- Joins a ball nut to a hollow rod inside a 50 mm barrel; 7 kN push and pull.
- Datum: the nut's flange face, z up.
- Nut: body 30 mm wide, 40 mm long, greased through its open upper end. Four M4 × 16 screws on a 39 mm circle, 30° either side of the x axis, reach 10.5 mm in. Flange flats at y = ±17.
- Ball screw: 16 mm, passes right through.
- Rod: M24 × 1, 11 mm of thread, 18 mm bore. Its end seats at z = 50, tightened to 30 N m.
- Two guide bands, 6 mm wide, 46 mm inside; one magnet ring, 30 mm wide, 44 mm inside, read by switches outside the barrel.
- Upper stop: a ring buffer, 36 to 46 mm across and 11 mm high, gives 3 mm. Then metal must meet the bush face at its root.
- Grease enters through the barrel at z = 11.5 when parked. Air must pass the piston.
- 120 a year.

The switches read the magnet, so the body round it must not be magnetic, and it moves with every stroke. I turn it from 6061-T6.

The bands sit at the two ends of a 54 mm body, as far apart as they will go, with the magnet between them. The body is 49.4 mm, so only the bands touch the barrel. The M4 threads are 12 mm deep, three diameters for aluminium, and the drill's point ends about where the magnet's groove begins.

The rod is tightened on a 4 mm land and not on its thread, which fixes its length. The land takes the 7 kN push on top of the tightening, whose 30 N m press the rod on it with about 8 kN at a friction of 0.15. That is at most 15,000 / (π × 24 × 4) = 50 MPa in shear, and 6061-T6 yields at about 160. No threading tool can finish the rod's thread right down to the land: it would end a turn or two above it, and the rod would jam before it seats. So the thread runs out into a groove 2.5 mm wide and 25 mm across, from z = 50 to 52.5; 8.5 mm of thread still hold the rod. Above the body a 31 mm neck rises 8 mm, which is the buffer's 11 less its 3 of give, so metal meets metal just then.

For grease, a groove round the body at 11.5 mm works at any twist of the rod. A cross hole leads from it to a 32 mm room round the nut, and so to its open end. Two 3 mm vents beside the nut's flats pass the air.

The model, in build123d:

```python
"""Piston."""

from functools import cache
from build123d import *

PITCH = {3: 0.5, 4: 0.7, 5: 0.8, 6: 1, 8: 1.25, 12: 1.75}
LEAD_IN = 0.5  # chamfer on pilots, seats and shaft ends
BUFFER_H = 11
BUFFER_GIVE = 3
NUT_D = 30
NUT_PCD = 39
NUT_BOLT_ANGLE = 30
PISTON_D, PISTON_H, PISTON_NECK_D, PISTON_TAP = 49.4, 54, 31, 12
PISTON_SEAT, PISTON_LAND, PISTON_LAND_BORE = 50, 4, 17.5  # the rod is tightened on this land
PISTON_RELIEF_D, PISTON_RELIEF_W = 25, 2.5  # groove at the foot of the rod's thread, where the threading tool runs out
PISTON_VENT, PISTON_VENT_AT = 3, 19  # two holes beside the nut's flats pass the air from one side of the piston to the other
BAND_GROOVE, BAND_W, BAND_AT, BAND_PLAY = 46, 6, (1.5, 46.5), 0.1
GREASE_AT, GREASE_W, GREASE_HOLE, GREASE_ROOM_D, GREASE_ROOM_FROM = 11.5, 4, 3, 32, 9
MAGNET_GROOVE = 44
MAGNET_W = 30
MAGNET_AT = 15
ROD_THREAD = 24


def turned(x, y, angle):
    return tuple(Vector(x, y).rotate(Axis.Z, angle))[:2]


def revolved(*outline):
    """A turned body about z from (diameter, z) corners."""
    with BuildPart() as body:
        with BuildSketch(Plane.XZ):
            Polygon(*[(d / 2, z) for d, z in outline], align=None)
        revolve(axis=Axis.Z)
    return body.part


@cache
def blind_thread(d, depth):
    """The room of a tapped hole that runs down from z = 0, with the drill's run-on and point."""
    core, drilled = d - PITCH[d], depth + 3 * PITCH[d]
    return revolved((0, 0), (d, 0), (d, -depth), (core, -depth), (core, -drilled), (0, -drilled - 0.3 * core))


def radial(angle, z, radius):
    """A place on a round face, z outward; the angle counts from +y."""
    out = Vector(*turned(0, 1, angle))
    return Location(Plane(out * radius + Vector(0, 0, z), (0, 0, 1), out))


NUT_BOLTS = [turned(i * NUT_PCD / 2, 0, j * NUT_BOLT_ANGLE) for i in (-1, 1) for j in (-1, 1)]
PISTON_VENTS = [(0, j * PISTON_VENT_AT) for j in (-1, 1)]
PISTON_TOP = PISTON_H + BUFFER_H - BUFFER_GIVE
PISTON_BORE_H = PISTON_SEAT - PISTON_LAND
PISTON_GROOVES = [  # diameter, lower side, width
    *[(BAND_GROOVE, z, BAND_W + BAND_PLAY) for z in BAND_AT], (BAND_GROOVE, GREASE_AT - GREASE_W / 2, GREASE_W), (MAGNET_GROOVE, MAGNET_AT, MAGNET_W + BAND_PLAY),
]  # fmt: skip

tapped = blind_thread(4, PISTON_TAP)
blank = revolved(
    (NUT_D + 2 * LEAD_IN, 0), (PISTON_D - 1, 0), (PISTON_D, LEAD_IN), (PISTON_D, PISTON_H - LEAD_IN), (PISTON_D - 1, PISTON_H),
    (PISTON_NECK_D, PISTON_H), (PISTON_NECK_D, PISTON_TOP - LEAD_IN), (PISTON_NECK_D - 1, PISTON_TOP), (ROD_THREAD, PISTON_TOP),
    (ROD_THREAD, PISTON_SEAT + PISTON_RELIEF_W), (PISTON_RELIEF_D, PISTON_SEAT + PISTON_RELIEF_W), (PISTON_RELIEF_D, PISTON_SEAT),
    (PISTON_LAND_BORE, PISTON_SEAT), (PISTON_LAND_BORE, PISTON_BORE_H), (GREASE_ROOM_D, PISTON_BORE_H), (GREASE_ROOM_D, GREASE_ROOM_FROM), (NUT_D, GREASE_ROOM_FROM), (NUT_D, LEAD_IN),
)  # fmt: skip
with BuildPart() as piston:
    add(blank)
    for d, z, width in PISTON_GROOVES:
        with BuildSketch(Plane.XY.offset(z)):
            Circle(PISTON_D)
            Circle(d / 2, mode=Mode.SUBTRACT)
        extrude(amount=width, mode=Mode.SUBTRACT)
    with Locations(*[Location((x, y, 0), (180, 0, 0)) for x, y in NUT_BOLTS]):
        add(tapped, mode=Mode.SUBTRACT)
    with Locations(*PISTON_VENTS):
        Hole(PISTON_VENT / 2)
    with Locations(radial(-90, GREASE_AT, PISTON_D / 2)):
        Hole(GREASE_HOLE / 2, PISTON_D / 2)

result = piston.part
```
